- What it does: shares the air of one hose among the five digits of a therapy glove, behind the cuff.
- Datum: middle of the row, on the line that joins hose and thumb tube.
- Four finger tubes leave forward, side by side, 20 mm apart. The thumb's tube leaves at one end of the row, the hose at the other.
- All tubes are silicone, 4 mm bore and 6.5 mm outside, and swell to about 8.2 mm where they are pushed on.
- A two-part cover closes round it, 9.8 mm high inside. Its front wall, 7.9 to 9.5 mm ahead of the datum, and its end walls, 36.9 to 38.5 mm to each side, must pinch the swollen tubes against something firm.
- Cover posts stand behind; keep within 8 mm of the datum line there.
- Air: +120 to -80 kPa.
- It hangs on its tubes and carries no other load.
- 20,000 a year.

With six tubes and hardly any load, a plain comb is enough: one pipe with a barb at each end and four along its front. I mould it in polypropylene, since nothing has to be glued to it.

The pipe is 8 mm across, which leaves 0.9 mm above and below in the cover. It is 69 mm long, so the end barbs start 34.5 mm from the middle. The front barbs start 5.5 mm ahead of the axis. That puts each wall that pinches a tube over a barb's straight 5.2 mm shank, behind its 6 mm crest, where a pinched tube cannot creep off.

The main bore feeds all the digits, so it is wider than the branches: 3.6 mm at its mouths against 2.6 mm. Two tapered pins meet in the middle, where it narrows to 2.7 mm. The price is thin end barbs, with only 0.6 mm of wall at the tip.

The model, in build123d:

```python
"""Manifold. Four barbs for the fingers, the thumb's at one end and the hose's at the other"""

from build123d import *

BARB_L, BARB_SHANK, BARB_CREST, BARB_TIP, AIR_BORE = 9, 5.2, 6, 4.8, 2.6  # for 4 mm air tube
VALVE_PITCH = 20
COMB_D = 8
COMB_BORE = 3.6
COMB_END = 4.5
PIN_TAPER = 0.01


def turned(outline):
    """A section (along X, radius), to be revolved about X."""
    with BuildSketch() as section:
        with BuildLine():
            Polyline(*outline, close=True)
        make_face()
    return section.sketch


def barb(root, bore=0):
    """The section of a barb for 4 mm tube that starts at root along X."""
    end = root + BARB_L
    return [(root, bore / 2), (root, BARB_SHANK / 2), (end - 4.5, BARB_SHANK / 2), (end - 4.5, BARB_CREST / 2), (end - 4, BARB_CREST / 2), (end, BARB_TIP / 2), (end, bore / 2)]


def air_way(mouth, bore):
    """The section of a tapered bore along X, from the middle of a fitting to its mouth."""
    return turned([(0, 0), (0, bore / 2 - PIN_TAPER * mouth), (mouth, bore / 2), (mouth, 0)])


def comb_half(branches, pitch):
    return (branches - 1) * pitch / 2 + COMB_END


branches = 4
pitch = VALVE_PITCH

half, root = comb_half(branches, pitch), COMB_END + 1
with BuildPart() as part:
    Cylinder(COMB_D / 2, 2 * half, rotation=(90, 0, 0))
    for y in ((k - (branches - 1) / 2) * pitch for k in range(branches)):
        stub = [(0, 0), (0, COMB_D / 2 - 0.6), (root, COMB_D / 2 - 0.6), *barb(root)[1:]]
        revolve(Pos(0, y) * turned(stub), Axis((0, y, 0), (1, 0, 0)))
        revolve(Pos(0, y) * air_way(root + BARB_L, AIR_BORE), Axis((0, y, 0), (1, 0, 0)), mode=Mode.SUBTRACT)
    for turn in (90, -90):
        revolve(Rot(0, 0, turn) * Rot(90, 0, 0) * turned(barb(half)), Axis.Y)
        revolve(Rot(0, 0, turn) * Rot(90, 0, 0) * air_way(half + BARB_L, COMB_BORE), Axis.Y, mode=Mode.SUBTRACT)

result = part.part
```
